Design the cross wall between castor well and battery bay in a tug's welded chassis. There is one on each side, 40 a year.

Heights count from the ground, widths from the tug's centreline. The wall stands on the floor plate, whose top is at 110. It reaches from the outer face of the spine wall at 510 to the outer face of the leg's wall at 1,090, both of which run lengthwise. The deck's underside is at 405; from 518 to 995 it is cut away above the wall, under the battery cover. From the front, a castor's mounting plate butts on at heights 268 to 288, from 510 to 940. It is also welded along the spine wall, and to a lengthwise web at 920 to 940 that stands on the floor plate. The castor stands at 712, its wheel up to 435 ahead of the wall, and pushes up with as much as 24 kN.

The battery bay needs at least 110 cm² of air inlet, sheltered from rain and spray from above. The well below the mounting plate is open to the ground. Two 14 mm battery leads pass forward, from poles at 560 and 1,018, height 385. All sizes in millimetres.

A flat 580 × 295 mm plate of S355 fills the space between floor, spine wall, leg wall and deck. It is laser-cut and welded in, so the vent and the cable holes cost only cutting time.

Taken as a beam between the two lengthwise walls, it sees 24 kN × 202 × 378 / 580 = 3.2 kNm from the castor, about 12 MPa. The castor's overhang is not for this plate to bear: bent out of its plane over the mounting plate's 430 mm, it would see 24 kN × 435 / (430 × 20² / 6) = 364 MPa, past its yield. The spine wall and the web under the mounting plate take that moment on edge; the spine wall, 20 mm thick and as high as this one here, would see only 36 MPa from all of it. The 20 mm matches the walls around and is more than the plate's own load needs.

The air inlet is a slot of 280 × 46 mm, or 124 cm². It lies at a height of 230 mm, just under the castor's mounting plate, which roofs it. Its round ends leave no sharp corners near the welds.

Two 30 mm holes for grommets sit at 376 mm, above the mounting plate and straight ahead of the battery poles, so the stiff leads need no sideways bend.

CAD program (build123d, mm):

```python
"""Front bulkhead, drawn lying flat: x counts from the tug's centreline, y is the height above the ground, z the thickness toward the nose."""

import math
from build123d import *

PLATE = 20
CLEARANCE = 90
FLOOR_TOP = CLEARANCE + PLATE
DECK_SLOPE = 4.5
NOSE_TOP = Vector(362, 126, 366)
SPINE_X = 490
BULKHEAD_Y = 620
LEG_OUT = 1070
GROMMET = 30
BANK_WAYS = [(560, 376), (1018, 376)]
VENT = (280, 46)
VENT_IN = (715, 230)


def outline(points, r=0, mode=Mode.ADD):
    area = sum(a[0] * b[1] - b[0] * a[1] for a, b in zip(points, [*points[1:], points[0]]))
    face = Face(Wire.make_polygon(points if area > 0 else points[::-1]))
    add(face.fillet_2d(r, face.vertices()) if r else face, mode=mode)


def patch(xs, ys, r=0, mode=Mode.ADD):
    outline([(xs[0], ys[0]), (xs[1], ys[0]), (xs[1], ys[1]), (xs[0], ys[1])], r, mode)


def holes(points, d):
    with Locations(*points):
        Circle(d / 2, mode=Mode.SUBTRACT)


def slot(at, length, width, angle=0):
    with Locations(at):
        SlotOverall(length, width, rotation=angle, mode=Mode.SUBTRACT)


def deck_z(y):
    """Height of the deck's underside."""
    return NOSE_TOP.Z + (y - NOSE_TOP.Y) * math.tan(math.radians(DECK_SLOPE))


LEG_FACE = LEG_OUT + PLATE
SPINE_OUT = SPINE_X + PLATE

with BuildPart() as piece:
    with BuildSketch():
        patch((SPINE_OUT, LEG_FACE), (FLOOR_TOP, deck_z(BULKHEAD_Y)))
        slot(VENT_IN, *VENT)
        holes(BANK_WAYS, GROMMET)
    extrude(amount=PLATE)

result = piece.part
```
